- **What it does:** clamps the upper edge of a plastic ball cup to a robot's hand, and guards the cup's top against being knocked upward.
- **Datum:** the wrist's centre; x outward, y back, z up, in mm.
- **Cup flange:** 3 thick, front face at y −39, upper edge at z −43 from x −42 to 9. It has clearance holes at x −39 and −11, z −48.
- **Hand bracket:** 4 thick, behind the flange, with M3 threads at the same places.
- **Cup:** its middle is at x −28. Its top leaves the flange at z −57 and runs forward, falling 22 degrees, to a rim that begins at y −83.
- **Above:** a sensor's underside at z −42, over x −28 to −8.
- **Load:** 0.5 kg in the cup, with the jerk of a throw.
- **Quantity:** two a year, for indoor use.

One strip of sheet can do both jobs: a bar across the flange, and a tongue bent forward over the cup. The bar is 53 × 10 mm, from z −53 to −43, and stays 1 mm below the sensor. Two M3 × 8 screws pass the 1.5 mm bar and the 3 mm flange, and leave 3.5 mm in the bracket's thread without coming out behind.

The tongue is 13 mm wide and centred on the cup at x −28. The cup's top falls 22 degrees, so the tongue is bent 68 degrees out of the bar's plane and runs parallel to it, about half a millimetre above. Its straight part is 34 mm long and ends some 11 mm before the rim.

The inside radius equals the thickness, 1.5 mm. 5052-H32 takes that bend, where 6061-T6 would be likely to crack. The blank is laser-cut with its holes, then bent once.

The part in build123d (millimetres):

```python
"""Cup finger. Its tongue is bent forward at a radius of one thickness."""

import math
from dataclasses import dataclass, replace
from build123d import *

X = Vector(1, 0, 0)
Y = Vector(0, 1, 0)


def frame(origin, z_dir, x_dir=None):
    """A place whose z points along z_dir."""
    return Plane(origin, x_dir or (Y if abs(Vector(z_dir).X) > 0.9 else X), z_dir).location


def side_view(x):
    """Sketch plane for (y, z); it extrudes toward +x."""
    return Plane.YZ.offset(x)


def front_view(y):
    """Sketch plane for (x, z); it extrudes toward -y."""
    return Plane.XZ.offset(-y)


def polar(radius, degrees):
    return radius * math.cos(math.radians(degrees)), radius * math.sin(math.radians(degrees))


def grid(us, vs):
    return [(u, v) for u in us for v in vs]


def outline(*corners):
    """A face through corners (u, v) or (u, v, radius)."""
    if sum(a[0] * b[1] - a[1] * b[0] for a, b in zip(corners, corners[1:] + corners[:1])) < 0:
        corners = corners[::-1]
    path = []
    for before, corner, after in zip(corners[-1:] + corners[:-1], corners, corners[1:] + corners[:1]):
        at = Vector(*corner[:2])
        if len(corner) < 3 or not corner[2]:
            path.append((at, None, at))
            continue
        back, on = (Vector(*before[:2]) - at).normalized(), (Vector(*after[:2]) - at).normalized()
        half = math.acos(back.dot(on)) / 2
        reach = corner[2] / math.tan(half)
        path.append((at + back * reach, at + (back + on).normalized() * (corner[2] / math.sin(half) - corner[2]), at + on * reach))
    edges = []
    for (start, mid, end), (following, _, _) in zip(path, path[1:] + path[:1]):
        if mid is not None:
            edges.append(Edge.make_three_point_arc(start, mid, end))
        if (following - end).length > 1e-6:
            edges.append(Edge.make_line(end, following))
    return Face(Wire(edges))


def window(u0, u1, v0, v1, radius=0):
    return outline((u0, v0, radius), (u1, v0, radius), (u1, v1, radius), (u0, v1, radius))


def half_section(*corners):
    """The face to revolve, through corners (diameter, z) or (diameter, z, chamfer)."""
    spots, points = [Vector(c[0] / 2, 0, c[1]) for c in corners], []
    for k, (corner, at) in enumerate(zip(corners, spots)):
        near = spots[k - 1], spots[(k + 1) % len(spots)]
        points += [at + (n - at).normalized() * corner[2] for n in near] if len(corner) > 2 else [at]
    return Face(Wire.make_polygon(points))


def pad(plane, amount, *faces, mode=Mode.ADD):
    """Extrudes sketches from a plane, in the part that is being built."""
    extrude([plane * face for face in faces], amount=amount, dir=plane.z_dir, mode=mode)


def turned(*corners):
    return Solid.revolve(half_section(*corners), 360, Axis.Z)


CLEARANCE = {2: 2.4, 2.5: 2.9, 2.9: 3.4, 3: 3.4, 4: 4.5, 5: 5.5, 6: 6.6}
CAP_HEAD = {2: 3.8, 2.5: 4.5, 3: 5.5, 4: 7, 5: 8.5, 6: 10}


@dataclass(frozen=True)
class Screws:
    """A pattern of screws: each place is under a head, and grip is the length that passes freely."""
    kind: str
    d: float
    length: float
    grip: float
    places: tuple
    sink: float = 0

    @property
    def name(self):
        return f"{self.kind} {'' if self.kind == 'Tapping screw' else 'M'}{self.d}x{self.length}"

    def moved(self, place):
        return replace(self, places=tuple(place * p for p in self.places))


def screws(d, length, grip, plane, points, way=1, kind="Cap screw", sink=0):
    """Screws with their heads on a sketch plane; way is 1 if the heads lie on the side toward which it extrudes."""
    return Screws(kind, d, length, grip, tuple(frame(plane.from_local_coords(p), plane.z_dir * way, plane.x_dir) for p in points), sink)


def clearance_holes(*patterns):
    for s in patterns:
        free, head = CLEARANCE[s.d], CAP_HEAD.get(s.d, 5.5) + 1
        if s.kind == "Sunk screw":
            mouth = [(0, s.sink), (2.24 * s.d + 2 * s.sink, s.sink), (free, (free - 2.24 * s.d) / 2)]
        else:
            mouth = [(0, s.sink), (head, s.sink), (head, 0), (free, 0)] if s.sink else [(0, 0), (free, 0)]
        hole = turned(*mouth, (free, -s.grip), (0, -s.grip))
        add([place * hole for place in s.places], mode=Mode.SUBTRACT)


FLANGE_Y = -32
BRACKET_T = 4
TOOL_Y = FLANGE_Y - BRACKET_T  # the front of the hand bracket
CUP_AT = (-28, -87)
CUP_FLOOR = 3
FINGER_T, FINGER_BEND, FINGER_ROOT, FINGER_LENGTH, FINGER_WIDTH = 1.5, 68, -54.6, 34, 13
FINGER_Y, FINGER_BAR = TOOL_Y - CUP_FLOOR, (-44, 9, -53, -43)
FINGER_SCREWS = screws(3, 8, CUP_FLOOR + FINGER_T, front_view(FINGER_Y - FINGER_T), grid((-39, -11), [-48]))


def finger_tongue(low):
    """The tongue, as it lies flat from the bar down to low."""
    return window(CUP_AT[0] - FINGER_WIDTH / 2, CUP_AT[0] + FINGER_WIDTH / 2, low, FINGER_BAR[2])


centre = Vector(FINGER_Y - 2 * FINGER_T, FINGER_ROOT)
at = lambda r, a: centre + Vector(polar(r, -a))
along, side = Vector(polar(FINGER_LENGTH, -90 - FINGER_BEND)), side_view(CUP_AT[0] - FINGER_WIDTH / 2)
(o0, o1, o2), (i0, i1, i2) = ([at(r, a) for a in (0, FINGER_BEND / 2, FINGER_BEND)] for r in (2 * FINGER_T, FINGER_T))
section = Wire([Edge.make_three_point_arc(o0, o1, o2), *Wire.make_polygon([o2, o2 + along, i2 + along, i2], close=False).edges(), Edge.make_three_point_arc(i2, i1, i0), Edge.make_line(i0, o0)])
with BuildPart() as finger:
    pad(front_view(FINGER_Y), FINGER_T, window(*FINGER_BAR, 2) + finger_tongue(FINGER_ROOT))
    pad(side, FINGER_WIDTH, Face(section))
    clearance_holes(FINGER_SCREWS)

result = finger.part
```
